A floor robot's laser scanner spins on this part, which a belt turns. Datum: the spin axis, with z = 0 at the bearing's upper face. Sizes in mm.

- Ball bearing 20 x 32 x 7 below z = 0; touch only its inner ring, 23.8 across.
- A core 12 across, with power coil and data light, passes down the axis.
- The ranging module (22 g) stands on bosses at (±18, -8), the cover on bosses at (0, 23) and (±21, 9). All feet are at z = 4.2, with 2.2 screws from below.
- Round belt 1.5 thick, middle at z = 5.4, pitch diameter 57.5. The cover's rim starts at z = 6.4, radius 30.6.
- A fixed light gate, radius 27.7 to 29.8 and z = -0.1 to 1.9, must read speed and a zero mark.
- Fixed parts reach z = 1.2 out to radius 17.6; beyond it a fixed plate lies at z = 0. Under the hub a fixed board lies at z = -10.4, and its coil, 14 across, rises to z = -8. Stay within radius 31.5.
- 330 rpm, at most 14 mN m, dry indoor air.
- 100,000 a year.

Bearing seat, belt groove and code ring must all run true to one axis, so they are one moulding. PC-ABS is stiff, and tough enough for snap fingers.

The hub is a tube with a 16 mm bore, which clears the 12 mm core. Six crush ribs, 20.09 mm across, grip the bearing's 20 mm bore. A shoulder 22.5 mm across rests on the inner ring alone. Three fingers reach through the bearing and catch 0.5 mm under it. They are 1.1 mm thick and 9.5 mm long, so the strain as they pass is 1.5 x 1.1 x 0.5 / 9.5² = 0.9%.

The floor is a disc 61 mm across and 1.8 mm thick. The belt runs on a ring of 28 mm radius, between the disc's edge and the cover's rim.

Under the disc hang 15 teeth, 2 mm high, at radius 28.2 to 29.4 mm. Fourteen span 12 degrees and one spans 6, which marks zero.

CAD program (build123d, mm):

```python
"""Turntable. Hollow hub, floor, code ring and the belt's seat.
The bearing's upper face, z = 0 in the brief, lies at z = 64 here."""

import math
from build123d import *

THIN = 1.6  # wall of the belt's ring
DRAFT = 0.6  # degrees
SHUT_OFF = 3  # degrees, of edges along which the halves of a mould shut on each other
SMALL_CLEAR_D = 2.5
ROTOR_R = 30.5
ROTOR_Z = (70.4, 92.5)
LIDAR_BASE_Z = 64  # top of the base plate
LIDAR_BEARING = (20, 32, 7)  # 6804 with shields, lightly oiled
BELT_D = 1.5
TURNTABLE_PITCH_D = 57.5
TURNTABLE_Z = (66.4, 68.2)
ROTOR_SCREWS = [(0, 23), (-21, 9), (21, 9)]
HEAD_SCREWS = [(-18, -8), (18, -8)]
BEARING_Z = LIDAR_BASE_Z - LIDAR_BEARING[2]
CODE_R, CODE_H, CODE_TEETH = (28.2, 29.4), 2, 15  # the ring by which the scanner knows its bearing
ADD, CUT, KEEP = Mode.ADD, Mode.SUBTRACT, Mode.INTERSECT


def poly(points, r=0):
    area = sum(a[0] * b[1] - a[1] * b[0] for a, b in zip(points, [*points[1:], points[0]]))
    with BuildSketch() as outline:
        Polygon(*(points if area > 0 else points[::-1]), align=None)
        if r:
            fillet(outline.vertices(), r)
    return outline.sketch


def rect(x0, x1, y0, y1, r=0):
    return poly([(x0, y0), (x1, y0), (x1, y1), (x0, y1)], r)


def pads(w, h, *centres, r=0):
    with BuildSketch() as outline:
        with Locations(*(centres or [(0, 0)])):
            RectangleRounded(w, h, r) if r else Rectangle(w, h)
    return outline.sketch


def discs(d, *centres):
    with BuildSketch() as outline:
        with Locations(*(centres or [(0, 0)])):
            Circle(d / 2)
    return outline.sketch


def pull(outline, start, end, mode=ADD, axis="z", draft=None, place=Location(), r=0):
    """Extrudes an outline along an axis from start, where it is widest, to end, whose edges r rounds. Faces over 3 long get draft.
    The outline's coordinates are (x, y) along z, (y, z) along x, and (x, z) along y."""
    plane, sign = {"z": (Plane.XY, 1), "x": (Plane.YZ, 1), "y": (Plane.XZ, -1)}[axis]
    length = sign * (end - start)
    taper = draft if draft is not None else DRAFT if abs(length) > 3.01 else 0
    solids = extrude(outline, abs(length), dir=(0, 0, 1), taper=taper, mode=Mode.PRIVATE).solids()
    if r:
        solids = [s.fillet(r, s.faces().sort_by(Axis.Z)[-1].edges()) for s in solids]
    add([place * plane.offset(sign * start).location * (s if length > 0 else s.mirror(Plane.XY)) for s in solids], mode=mode)


def straight(outline, start, end, mode=ADD, axis="z", place=Location()):
    """The same without draft: pin holes, seats, gear teeth and pieces that aren't moulded."""
    pull(outline, start, end, mode, axis, 0, place)


def turn(profile, mode=ADD, at=(0, 0), arc=(0, 360), place=Location()):
    """Revolves a profile of (r, z) points, or (r, z, fillet), about an upright axis."""
    with BuildSketch() as section:
        add(poly([p[:2] for p in profile]))
        for r, z, radius in (p for p in profile if len(p) == 3):
            fillet(section.vertices().sort_by_distance((r, z, 0))[0], radius)
    solid = revolve(Plane.XZ.location * section.sketch, Axis.Z, arc[1] - arc[0], mode=Mode.PRIVATE)
    add(place * Pos(*at) * Rot(Z=arc[0]) * solid, mode=mode)


def hook_window(sizes, back=0):
    wide, _, high, barb, _, ramp = sizes
    return rect(-wide / 2, wide / 2, -barb - 0.4 - (high + ramp) * SHUT_LEAN, back)


def snap_hook(sizes, place):
    """A tapered arm that stands on z = 0 with its barb toward -y, and the window in the plate through which the barb is moulded.
    A barb whose holding face rises by ramp lets go at a firm pull."""
    wide, thick, high, barb, plate, ramp = sizes
    lean, top = high * LEAN, high + ramp + 2.6
    with BuildPart() as hook:
        straight(poly([(0, 0), (-lean, high), (-barb, high + ramp), (-barb, high + ramp + 0.5), (0.2, top), (thick - 2 * lean, top), (thick, 0)]), -wide / 2, wide / 2, axis="x")
        pull(pads(wide, 4 * thick), 0, top, KEEP, draft=SHUT_OFF)
    add(place * hook.part)
    straight(hook_window(sizes), -plate, 0, CUT, place=place)


FLIP = Rot(X=180)
LEAN, SHUT_LEAN = math.tan(math.radians(DRAFT)), math.tan(math.radians(SHUT_OFF))
HUB_HOOK = (4, 1.1, TURNTABLE_Z[0] - BEARING_Z + 0.1, 0.85, TURNTABLE_Z[1] - TURNTABLE_Z[0], 0)
HUB_HOOKS = [Rot(Z=a) * Pos(0, LIDAR_BEARING[0] / 2 - 0.35, TURNTABLE_Z[0]) * FLIP for a in range(0, 360, 120)]

(low, high), hub, groove = TURNTABLE_Z, LIDAR_BEARING[0] / 2 + 0.045, (TURNTABLE_PITCH_D - BELT_D) / 2
foot = BEARING_Z
with BuildPart() as table:
    for a in range(0, 360, 60):  # crush ribs for the bearing
        pull(pads(1.4, 1.5, (hub - 0.4, 0)), LIDAR_BASE_Z, foot + 0.6, place=Rot(Z=a))
    straight(discs(2 * hub), foot, LIDAR_BASE_Z, KEEP)
    turn([(hub - 2, foot), (hub - 0.4, foot), (hub - 0.3, LIDAR_BASE_Z), (hub + 1.2, LIDAR_BASE_Z), (hub + 1.6, low), (ROTOR_R, low), (ROTOR_R, high - 0.4), (groove, high),
          (groove, ROTOR_Z[0] + 0.6), (groove - THIN, ROTOR_Z[0] + 0.6), (groove - THIN, high), (hub - 1.85, high)])
    pitch = 360 / CODE_TEETH
    for k in range(CODE_TEETH):  # the first tooth is half as wide, and marks the zero
        turn([(CODE_R[0], low - CODE_H), (CODE_R[1], low - CODE_H), (CODE_R[1], low), (CODE_R[0], low)], arc=(k * pitch, (k + (0.5 if k else 0.25)) * pitch))
    straight(discs(SMALL_CLEAR_D, *ROTOR_SCREWS, *HEAD_SCREWS), low, high, CUT)
    for place in HUB_HOOKS:  # three fingers catch under the inner ring
        pull(pads(HUB_HOOK[0] + 2.4, 8), low - foot, 0, CUT, place=place)
        snap_hook(HUB_HOOK, place)

result = table.part
```
